At the back of a driverless carrier, operators need a display, an emergency stop and a sounder in one cover. Axes: x forward from the vehicle's middle, y left, z from the floor.

The opening in the surrounding cover runs from z 66 to 139, 426 wide below and 410 above. In the skirt below it a gap continues down to z 48, 139 wide at z 66 and 136 at its foot. The skin is an arc of 392 about the centre at z 66, leaning in 2 degrees upward. The bumper's arc is 405, and nothing may stand beyond it.

The display has a bezel of 114 × 76 and a square-cornered body of 108 × 70, 16 deep. The stop button needs a 22.3 hole and stands 28 proud; a steel bracket with its rear face at x -333, centred on y 153, z 103, takes the blows. The sounder also needs 22.3. Posts with M6 threads end at z 70, at (-356, ±76) and (-325, -180). 1,500 pieces a year.

One PC-ABS moulding, 3 thick and fed at its lower edge, replaces a panel with three separate bezels.

The stop button sets the depth. Its pocket, 56 square, has its floor at x -336, so the wall lies against the bracket and a blow goes into steel. The button's head then ends at x -364, where the bumper is at -375.

The display is centred at z 93. Its bezel is 76 high, so the panel reaches down into the skirt's gap with a tongue. The bezel lies in a shallow pocket with a window behind it for the body. As drawn, the window is 109 × 71 with corners of radius 2, and the body's square corners foul them by 0.1; that radius must come down to 1 before the mould is made. The sounder sits in its own round pocket beside the stop button.

Three tabs reach in over the posts. Webs brace each one, since a flat tab would flex when someone presses the display. Their 6.6 holes are drilled afterwards. The panel stands 1.2 back from the edges of the opening all round.

The part in build123d (millimetres):

```python
"""Rear panel. Carries the display, the rear stop button and the sounder."""

import functools
import math
from build123d import *

body_r, body_half, corner_r = 392, 308, 100  # plan at the waist: the ends are arcs about the centre
lean = 2  # the sides lean in by this angle
wall, seam = 3, 1.2  # the seams take up the scatter of the cast rim, the posts and the mouldings
inner_r = wall / 2
rim_z = 40
waist_z = 66
pocket_x = 320
button_y, button_z = 173, 158
rear_z, rear_low, rear_high = 139, 213, 205  # rear panel: upper edge, half widths below and above
rear_pocket_x, rear_pocket, rear_stop_y, sounder_x, sounder_y, rear_mid_z = -336, 56, 153, -369, 100, 103
display_x, display_z, display_w, display_h = -382, 93, 114, 76  # bezel round a 4.3 inch glass of 105.5 x 67.2
tongue_z, tongue_half, rear_recess = 48, 68, (139, 118, 62)  # the panel reaches down into the skirt for it
stop_hole = 22.3
rear_screws, rear_tab_z = [(-356, 76), (-356, -76), (-325, -180)], 70
clear = {3: 3.4, 4: 4.5, 5: 5.5, 6: 6.6, 8: 9}
UP = (0, 0, 1)
LEFT = (0, 1, 0)
FRONT = (1, 0, 0)
BACK = (-1, 0, 0)
UNDER = (Align.CENTER, Align.CENTER, Align.MAX)


def slope(angle):
    return math.tan(math.radians(angle))


def polar(r, angle, about=(0, 0)):
    return about[0] + r * math.cos(math.radians(angle)), about[1] + r * math.sin(math.radians(angle))


def at(point, way=UP, x=None):
    """A place whose Z points the given way."""
    return Location(Plane(tuple(point), x_dir=x or (LEFT if abs(way[0]) > 0.9 else FRONT), z_dir=way))


def level(points, z, way=UP):
    return [at((*p, z), way) for p in points]


def holes(places, d, depth, lead=0):
    """Plain holes down from each place, with a lead-in chamfer if one is given."""
    with Locations(*places):
        Cylinder(d / 2, depth, align=UNDER, mode=Mode.SUBTRACT)
        if lead:
            Cone(d / 2, d / 2 + lead, lead, align=UNDER, mode=Mode.SUBTRACT)


def mouths(shape):
    """The edges round the openings in a shape's faces."""
    return [edge for face in shape.faces() for wire in face.inner_wires() for edge in wire.edges()]


def outline(front, rear, half, z=0):
    """Two straight sides closed by an arc at each end; an end is (its tip's distance, radius, corner radius)."""
    with BuildSketch(Plane.XY.offset(z)) as sketch:
        with BuildLine():
            ends = []
            for way, (tip, radius, corner) in ((1, front), (-1, rear)):
                angle, heading = math.degrees(math.asin((half - corner) / (radius - corner))), 90 - 90 * way
                centre = (way * (tip - radius), 0)
                CenterArc(centre, radius, heading - angle, 2 * angle)
                CenterArc(polar(radius - corner, heading + angle, centre), corner, heading + angle, 90 - angle)
                CenterArc(polar(radius - corner, heading - angle, centre), corner, heading - 90, 90 - angle)
                ends.append(polar(radius - corner, heading + angle, centre)[0])
            for y in (half, -half):
                Line((ends[0], y), (ends[1], y))
        make_face()
    return sketch.sketch


def barrel(radius, half, corner, z=0):
    return outline((radius, radius, corner), (radius, radius, corner), half, z)


def inset_at(z):
    return (z - waist_z) * slope(lean)


def plan(inset, z):
    return barrel(body_r - inset, body_half - inset, corner_r - inset, z)


@functools.cache
def hull(low, high, depth=0):
    """The body between two heights, the given depth below its skin."""
    with BuildPart() as part:
        loft([plan(inset_at(z) + depth, z) for z in (low, high)], ruled=True)
    return part.part


def both(half):
    """A symmetric figure from its (y, z) corners on the left, given from below."""
    return [*half, *[(-y, z) for y, z in reversed(half)]]


def figure(points, radius, grow, x, inner=0):
    """A figure across X from its (y, z) corners, anticlockwise, grown all round; outer corners get the radius, inner ones their own."""
    grown, outer = [], []
    for before, here, after in zip([points[-1], *points], points, [*points[1:], points[0]]):
        a, b = (Vector(here) - Vector(before)).normalized(), (Vector(after) - Vector(here)).normalized()
        grown.append(Vector(here) + Vector(a.Y + b.Y, -a.X - b.X) * (grow / (1 + a.dot(b))))
        outer += grown[-1:] * (a.cross(b).Z > 0)
    with BuildSketch(Plane.YZ.offset(x)) as sketch:
        with BuildLine():
            Polyline(*grown, close=True)
        make_face()
        if radius:
            fillet([v for v in sketch.vertices() if any((Vector(v) - p).length < 1e-4 for p in outer)], radius + grow)
        if inner:
            fillet([v for v in sketch.vertices() if any((Vector(v) - p).length < 1e-4 for p in grown)], inner - grow)
    return sketch.sketch


def prism(points, start, end, radius=0, grow=0, taper=0, inner=0):
    """That figure drawn along X; with a taper it widens toward the end."""
    with BuildPart() as part:
        loft([figure(points, radius, grow, start, inner), figure(points, radius, grow + abs(end - start) * slope(taper), end, inner)], ruled=True)
    return part.part


def oblong(y, z, w, h):
    return [(y - w / 2, z - h / 2), (y + w / 2, z - h / 2), (y + w / 2, z + h / 2), (y - w / 2, z + h / 2)]


def block(x0, x1, y0, y1, z0, z1):
    return Solid.make_box(abs(x1 - x0), abs(y1 - y0), abs(z1 - z0), Plane((min(x0, x1), min(y0, y1), min(z0, z1))))


def cut_pocket(pocket, way, depth, mouth=True):
    """Takes a pocket out of a cover's body that lies so deep below the skin, and rounds what will be hollow corners. Its floor lies that way."""
    floor = pocket.faces().sort_by(Axis((0, 0, 0), way))[-1]
    add(pocket.fillet(inner_r + depth, floor.edges()), mode=Mode.SUBTRACT)
    if depth and mouth:
        fillet(edges(Select.NEW), inner_r)


rear_shape = both([(rear_low + 1, waist_z - 10), (rear_high, rear_z)])


def rear_notch(grow=0):
    return prism(rear_shape, -280, -420, 8, grow)


def tongue(grow=0):
    return prism(both([(tongue_half, tongue_z), (tongue_half + 3, waist_z + 14)]), -360, -420, 4, grow)


def tab(point, z, way, root=400, width=16, height=wall):
    """A flat tab on a panel's back, drawn along X and screwed down; a narrow, high one is a web."""
    return prism(oblong(point[1], z + height / 2, width, height), point[0] - way * 7, way * root, 0, -12 * slope(0.55), 0.55)


stop_places = [at((pocket_x, -button_y, button_z), FRONT), at((rear_pocket_x, rear_stop_y, rear_mid_z), BACK)]
sounder_place = at((sounder_x, sounder_y, rear_mid_z), BACK)


def rear_body(depth):
    with BuildPart() as part:
        add(hull(rim_z, rear_z + 10, depth))
        add(prism(oblong(rear_recess[0], rear_mid_z, *rear_recess[1:]), -310, -400, 6, depth / 3, 0.6) - hull(rim_z - 1, rear_z + 9, depth + 1), mode=Mode.SUBTRACT)
        cut_pocket(prism(oblong(rear_stop_y, rear_mid_z, rear_pocket, rear_pocket), rear_pocket_x + depth, -400, 5, depth, 1.5), FRONT, depth)
        cut_pocket(prism(oblong(0, display_z, display_w + 2 * inner_r, display_h + 2 * inner_r), display_x + depth, -400, 3, depth, 3), FRONT, depth)
        cut_pocket(sounder_place * Pos(0, 0, -depth) * Solid.make_cone(17 + depth, 18 + depth, 25), FRONT, depth, mouth=False)
    return part.part


def braced_tab(point):
    """A tab between two webs on the rear panel's back, rounded at its root."""
    x, y = point
    low, high = rear_tab_z - 3, rear_tab_z + 17
    with BuildPart() as room:
        add(hull(low - 1, high + 1, wall - 0.1))
        add([tab(point, rear_tab_z, -1, width=24), *[tab((x, y + dy), rear_tab_z, -1, width=2, height=14) for dy in (11, -11)]], mode=Mode.SUBTRACT)
        fillet(mouths(room), inner_r)
    with BuildPart() as part:
        add(hull(low, high, wall - 0.5))
        add(block(-300, -400, y - 15, y + 15, low - 1, high + 1), mode=Mode.INTERSECT)
        add(room.part, mode=Mode.SUBTRACT)
    return part.part


with BuildPart() as part:
    add(rear_body(0))
    add(rear_body(wall), mode=Mode.SUBTRACT)
    add(rear_notch(-seam) - block(-280, -420, -300, 300, 0, waist_z + seam) + tongue(-seam), mode=Mode.INTERSECT)
    add([braced_tab(point) for point in rear_screws])
    holes(level(rear_screws, rear_tab_z + wall), clear[6], wall)
    holes([stop_places[1], sounder_place], stop_hole, wall)
    add(prism(oblong(0, display_z, display_w - 5, display_h - 5), display_x - 1, display_x + wall + 1, 2), mode=Mode.SUBTRACT)

result = part.part
```
